Chips must not fall through the 32 mm slot along the top of a linear slide, yet the carriage has to travel along it. The part lies still on two level ledges, each with a 2 mm wide magnet centred 18.2 mm from the middle, and is clamped by M3 screws 26 mm apart, 4 mm from each end of the 394 mm body. The carriage passes underneath: it lifts the part 7 mm over a level crest reaching 18 mm either side of the carriage's middle, through a channel 42 mm wide, and presses it flat again by 52 mm. Show it fitted, with the carriage's middle 127 mm from the motor end. It flexes at every stroke, in dust and a little grease. Quantity: 1,500 a year.

The material must be springy, rustproof and magnetic at once. Full-hard 301 stainless is all three, and is laser cut flat; only the carriage bends it.

Coming down 7 mm in about 34 mm allows two opposed arcs of 42 mm radius with a short straight between. At 0.15 mm thick the bending stress is 190,000 × 0.15 / (2 × 42) = 340 MPa, well inside the elastic range.

A width of 39 mm overlaps each ledge by 3.5 mm, covers both magnets and leaves 1.5 mm a side in the carriage's channel. Fitted, it ends 0.5 mm short of the body at both ends.

The wave takes up about 2 mm of length. The motor end therefore has round 3.4 mm holes and the far end 5 mm slots, so that end can find its place before it is clamped.

CAD program (CadQuery, mm):

```python
"""Cover strip. The strip stands still, and its wave travels with the carriage.
y = 0 is the carriage's middle, with the motor end toward -y; z = 0 is the slide's base, 50 mm below the top of the ledges."""

import math
import cadquery as cq

CLEARANCE = {2.5: 2.9, 3: 3.4, 4: 4.5}
BODY_L = 394
COVER_Z = 50
CARRIAGE_Y = 127
STRIP_W, STRIP_GAP = 39, 0.5
STRIP_T = 0.15  # full hard, and so magnetic
STRIP_FROM, STRIP_TO = STRIP_GAP - CARRIAGE_Y, BODY_L - STRIP_GAP - CARRIAGE_Y
CLAMP_W = 7
CLAMP_X = 13
STRIP_SLOT_L = 5  # slots under the far clamp let the strip's end find its place once the carriage has formed the wave
LIFT, CREST_Y, RAMP_R, RAMP_ANGLE = 7, 18, 42, 23  # the strip's wave over the carriage
RAMP_SIN, RAMP_COS = math.sin(math.radians(RAMP_ANGLE)), math.cos(math.radians(RAMP_ANGLE))
RAMP_FLAT = (LIFT - 2 * RAMP_R * (1 - RAMP_COS)) / RAMP_SIN
FOOT_Y = CREST_Y + 2 * RAMP_R * RAMP_SIN + RAMP_FLAT * RAMP_COS


def ramp(way, above=0):
    """The ends, in y and z, of the arcs on which the strip comes down from its crest; above: a parallel line so much higher."""
    crest, foot = (way * CREST_Y, COVER_Z + LIFT + above), (way * FOOT_Y, COVER_Z + above)
    upper = (way * (CREST_Y + (RAMP_R + above) * RAMP_SIN), COVER_Z + LIFT - RAMP_R + (RAMP_R + above) * RAMP_COS)
    lower = (way * (FOOT_Y - (RAMP_R - above) * RAMP_SIN), COVER_Z + RAMP_R - (RAMP_R - above) * RAMP_COS)
    return crest, upper, lower, foot


def wave(profile, way, above=0):
    """Draws the profile on over the carriage, toward +y (way = 1) or -y (way = -1)."""
    crest, upper, lower, foot = ramp(-way, above)
    profile = (
        profile.lineTo(*foot)
        .tangentArcPoint(lower, relative=False)
        .lineTo(*upper)
        .tangentArcPoint(crest, relative=False)
    )
    crest, upper, lower, foot = ramp(way, above)
    return (
        profile.lineTo(*crest)
        .tangentArcPoint(upper, relative=False)
        .lineTo(*lower)
        .tangentArcPoint(foot, relative=False)
    )


profile = wave(cq.Workplane("YZ").moveTo(STRIP_FROM, COVER_Z), 1)
profile = profile.lineTo(STRIP_TO, COVER_Z).lineTo(STRIP_TO, COVER_Z + STRIP_T)
profile = wave(profile, -1, STRIP_T).lineTo(STRIP_FROM, COVER_Z + STRIP_T).close()
strip = profile.extrude(STRIP_W / 2, both=True)

holes = (
    cq.Workplane("XY", origin=(0, 0, COVER_Z))
    .pushPoints([(s * CLAMP_X, STRIP_FROM + CLAMP_W / 2) for s in (-1, 1)])
    .circle(CLEARANCE[3] / 2)
    .extrude(STRIP_T)
)
slots = (
    cq.Workplane("XY", origin=(0, 0, COVER_Z))
    .pushPoints([(s * CLAMP_X, STRIP_TO - CLAMP_W / 2) for s in (-1, 1)])
    .slot2D(STRIP_SLOT_L, CLEARANCE[3], 90)
    .extrude(STRIP_T)
)

result = strip.cut(holes).cut(slots)
```
